A cam roller turns on 24 needles round a fixed axle. This part spaces the needles, keeps them parallel, and holds them as one set before the roller is put together.

- Needles: 2 mm across, 11.8 mm long, evenly spaced on a 22.49 mm pitch circle and centred on the middle plane.
- Raceways: 20.48 mm inside and 24.5 mm outside. The part must touch neither.
- Steel faces 7.0 mm either side of the middle plane limit its travel along the axis.
- Needles are pushed in by hand from inside and must not fall out either way.
- It circles at up to 550 turns a minute in lithium grease and carries only the needles' guiding forces.
- Tooling must stay simple, at 20,000 a year.

Glass-filled polyamide is springy enough for needles to snap in, and one moulding makes all 24 pockets. PA6-GF30 serves.

The body is 24.1 mm outside, 20.9 mm inside and 13.7 mm wide. That leaves about 0.2 mm to each raceway and 0.3 mm of end play. Pockets of 2.08 mm guide the needles on the pitch circle. Their openings are 1.6 mm outside and 1.75 mm inside at the tight ends, and stay below 2 mm everywhere, so no needle drops out.

To avoid a slide for each pocket, the outer half of every pocket runs out through one rim and the inner half through the other. The mould then opens straight, with 0.125 mm of draft per face. The price is notched rims, and bars that thin to about 0.6 mm.

The gate sits in a well 0.5 mm deep in the end of one bar, to keep its stub off the steel face.

The part in build123d (millimetres):

```python
"""Cage."""

from build123d import *

RING_BORE = 24.5
RADIAL_PLAY = 0.02
NEEDLE_D = 2
NEEDLE_L = 11.8
NEEDLES = 24  # with one more, the cage's bars would be too thin to mould
PITCH_R = (RING_BORE - NEEDLE_D) / 2 - RADIAL_PLAY / 4
CAGE_D, CAGE_BORE, CAGE_W = RING_BORE - 0.4, 20.9, 13.7
CAGE_DRAFT = 0.125  # of each face over the cage's width
POCKET_D, POCKET_L = NEEDLE_D + 0.08, NEEDLE_L + 0.2  # round pockets guide both ends of a needle on the pitch circle
POCKET_R = 0.15  # where the bars meet the rims
WINDOW_W = 1.6  # the bars close over each needle
THROAT_W = 1.75  # and under it, where it snaps in
WELL_D, WELL_MOUTH, WELL_DEPTH = 1.5, 1.6, 0.5  # a well in one bar's end keeps the gate's stub off the steel face
WELL_AT = 11.75  # from the axis, outside the inner rim
WELL_FLOOR = Rot(0, 0, 180 / NEEDLES) * Pos(WELL_AT, 0, CAGE_W / 2 - WELL_DEPTH)
UP = (Align.CENTER, Align.CENTER, Align.MIN)


def half_pocket(mouth):
    """What lies on one side of the pitch circle: it starts at one rim and widens out past the other."""
    with BuildPart() as half:
        for z, w in (0, mouth), (CAGE_W, mouth + 2 * CAGE_DRAFT):
            with BuildSketch(Plane.XY.offset(z - POCKET_L / 2)):
                Rectangle(2 * NEEDLE_D, w)
        loft()
        with Locations((0, 0, -POCKET_L / 2)):
            Cone(POCKET_D / 2, POCKET_D / 2 + CAGE_DRAFT, CAGE_W, align=UP)
        fillet(half.faces().sort_by(Axis.Z)[0].edges(), POCKET_R)
        split(bisect_by=Plane((0, 0, 0), z_dir=(CAGE_W, 0, CAGE_DRAFT)))
    return half.part


def gate_well():
    with BuildPart() as well, Locations(WELL_FLOOR):
        Cone(WELL_D / 2, WELL_MOUTH / 2, WELL_DEPTH, align=UP)
    return well.part


# Each pocket notches one rim outside and the other inside, so that the mould draws straight
outer, inner = half_pocket(WINDOW_W), half_pocket(THROAT_W)
with BuildPart() as pocket:
    add(outer)
    add(inner, rotation=(0, 180, 0))
with BuildPart() as cage:
    Cone(CAGE_D / 2, CAGE_D / 2 - CAGE_DRAFT, CAGE_W)
    Cone(CAGE_BORE / 2 + CAGE_DRAFT, CAGE_BORE / 2, CAGE_W, mode=Mode.SUBTRACT)
    with PolarLocations(PITCH_R, NEEDLES):
        add(pocket.part, mode=Mode.SUBTRACT)
    add(gate_well(), mode=Mode.SUBTRACT)

result = cage.part
```
